- Moves both fingers of an underwater gripper from one push rod. The hand rolls while the rod doesn't, so this part must turn on the rod.
- Datum: the rod's axis. The finger pins are at x = ±33 mm.
- Each finger has a lever with a round nose of Ø10, 22 mm from its pin. It swings 25° either way from square to the axis, so the nose's centre lies between x = 11.0 and 13.1.
- The rod ends in a Ø6 neck, 28.6 mm long between a shoulder and a nut.
- The fingers run in a slot 24.2 mm wide, whose floor is 17.7 mm behind the noses when the jaw is shut.
- Closing force: 2700 N at the rod.
- Seawater and grit, no lubrication.
- 12 a year.

Two notches in one block do the work of two links and their pins. Each is 10.1 mm wide for the Ø10 nose. Its floor is at x = 5.5, which leaves 0.5 mm when the nose is farthest in; the block's side is at x = 14, still 0.9 mm past the nose's centre at either end of the swing.

When the jaw closes, the front lip takes 1350 N from each nose. On 7.6 mm of overhang that bends its 24 × 5.45 section with about 86 MPa, which 316 bears, and it resists the sea without a coating that the noses would rub off.

The block is 24 mm thick, so the slot makes it turn with the hand. A Ø8 bore takes a flanged plain bush at each end, which needs no grease. With a length of 26.5 mm and two 1 mm flanges, 0.1 mm of play is left on the neck.

The model, in build123d:

```python
"""Crosshead. It turns with the hand, between the flanges of two bushes on the push rod; z = 0 is the middle of its notches."""

from build123d import *

CROSSHEAD_BACK = 16
CROSSHEAD_FRONT = 10.5
NOTCH_FLOOR = 5.5
SWIVEL_BUSH = (6.04, 8, 8, 12)
FINGER_T = 24
DOWN = (Align.CENTER, Align.CENTER, Align.MAX)


def anticlockwise(points):
    return points if sum(a[0] * b[1] - a[1] * b[0] for a, b in zip(points, points[1:] + points[:1])) > 0 else points[::-1]


def outline(corners, plane=Plane.XY):
    """A polygon through (x, y) or (x, y, radius)."""
    with BuildSketch(plane) as sketch:
        Polygon(*anticlockwise([c[:2] for c in corners]), align=None)
        for x, y, radius in (c for c in corners if len(c) == 3):
            fillet(sketch.vertices().sort_by_distance((x, y, 0))[0], radius)
    return sketch.sketch


def holes(places, d, depth):
    with Locations(*places):
        Cylinder(d / 2, depth, align=DOWN, mode=Mode.SUBTRACT)


side = [(14, -CROSSHEAD_BACK), (14, -5.05), (NOTCH_FLOOR, -5.05), (NOTCH_FLOOR, 5.05), (14, 5.05), (14, CROSSHEAD_FRONT)]
with BuildPart() as crosshead:
    extrude(outline(side + [(-x, z) for x, z in side[::-1]], Plane.XZ), FINGER_T / 2, both=True)
    holes([Pos(0, 0, CROSSHEAD_FRONT)], SWIVEL_BUSH[1], CROSSHEAD_BACK + CROSSHEAD_FRONT)

result = crosshead.part
```
